- Inlet valve of a piston dispenser for pure acids and alkalis. It lets liquid up from the bottle and must shut by gravity when the piston is pressed.
- Datum: the flat floor of a port in the underside of a PTFE block, Z downward.
- Port: M12 x 1 from Z 2 to its mouth at Z 11; the floor is 11 mm across, with a 4 mm passage in its centre. A slot in the floor keeps the passage open when the ball rises against it.
- Ball: sapphire, 6 mm.
- Suction tube: FEP, 8 mm outside and 6 mm bore, hanging below. Users pull on it with up to 12 N.
- A 3 mm return tube hangs parallel, 10 mm from the axis.
- Pressure 2 bar. No rubber or steel in the liquid; 15 to 40 °C.
- Taken out for cleaning and refitted by hand tool.
- Yearly need: 3,000.

Everything here is wetted, and it must carry a thread and a true ball seat. PCTFE resists the acids and is stiffer than PTFE, so I turn the valve from PCTFE rod.

The seat is a 90° cone that opens from 3 to 5.4 mm. A 6 mm ball touches it on a 4.2 mm circle, well inside both edges. The chamber is 7.5 mm wide and leaves 16 mm² round the ball, against 7 mm² in the 3 mm bore, so the chamber does not throttle filling. The ball can lift 1.7 mm.

The upper end is a flat ring, 7.5 to 10.5 mm across, screwed down on the port's floor. The flange stays 2 mm clear of the block, so all the tightening goes into that seal.

A 10 mm hexagon takes a socket. The 15 mm flange clears the return tube by 1 mm.

The hose barb's crest is 6.3 mm and stretches the stiff tube by 5%. Its square back resists the pull.

The model, in build123d:

```python
"""Filling valve."""

from build123d import *

VALVE_THREAD = (12, 1)
CHAMBER_D = 7.5
CONE_D = 5.4
PILOT_D = 10.5
PILOT_L = 2.5
VALVE_THREAD_TO, HEAD_FROM, HEX_FROM, HEAD_TO, HEAD_D, HEAD_AF = 10.5, 13, 14.5, 18.5, 15, 10
INLET_CHAMBER, INLET_BORE, OLIVE_L, OLIVE_D, OLIVE_NECK, OLIVE_CREST = 5.5, 3, 10, 6.3, 5.9, 2
CUT = Mode.SUBTRACT


def turned(profile, mode=Mode.ADD, plane=Plane.XZ, arc=360):
    """Revolves (r, z) points about the plane's upright; (r, z, R) rounds a corner, (r, z, rm, zm) ends an arc."""
    with BuildSketch(plane) as section:
        with BuildLine():
            for a, b in zip(profile, [*profile[1:], profile[0]]):
                ThreePointArc(a[:2], b[2:], b[:2]) if len(b) == 4 else Line(a[:2], b[:2])
        make_face()
        for r, z, radius in (p for p in profile if len(p) == 3):
            fillet(section.vertices().sort_by_distance((r, z))[0], radius)
    return revolve(section.sketch, Axis(plane.origin, plane.y_dir), arc, mode=mode)


def valve_body(nose):
    """Threaded shank, flange and hexagon for a 10 mm deep socket, followed by the profile of nose and bore."""
    r, pilot, head = VALVE_THREAD[0] / 2, PILOT_D / 2, HEAD_D / 2
    with BuildPart() as piece:
        turned([(CHAMBER_D / 2, 0), (pilot, 0), (pilot, PILOT_L), (r, PILOT_L + r - pilot), (r, VALVE_THREAD_TO), (pilot, VALVE_THREAD_TO),
                (pilot, HEAD_FROM), (head, HEAD_FROM), (head, HEAD_TO), *nose])
        with BuildSketch(Plane.XY.offset(HEX_FROM)):
            Circle(HEAD_D)
            RegularPolygon(HEAD_AF / 2, 6, major_radius=False, mode=CUT)
        extrude(amount=HEAD_TO - HEX_FROM, mode=CUT)
    return piece.part


def olive():
    """A short, square-backed barb; it stretches the stiff FEP by the 5% that it springs back from."""
    crest, end = OLIVE_D / 2, HEAD_TO + OLIVE_L
    back = end - 2.5 - OLIVE_CREST
    return [(OLIVE_NECK / 2, HEAD_TO), (OLIVE_NECK / 2, back), (crest, back), (crest, back + OLIVE_CREST), (crest - 0.6, end)]


bore = INLET_BORE / 2

result = valve_body([*olive(), (bore, HEAD_TO + OLIVE_L), (bore, INLET_CHAMBER + CONE_D / 2 - bore), (CONE_D / 2, INLET_CHAMBER), (CHAMBER_D / 2, INLET_CHAMBER)])
```
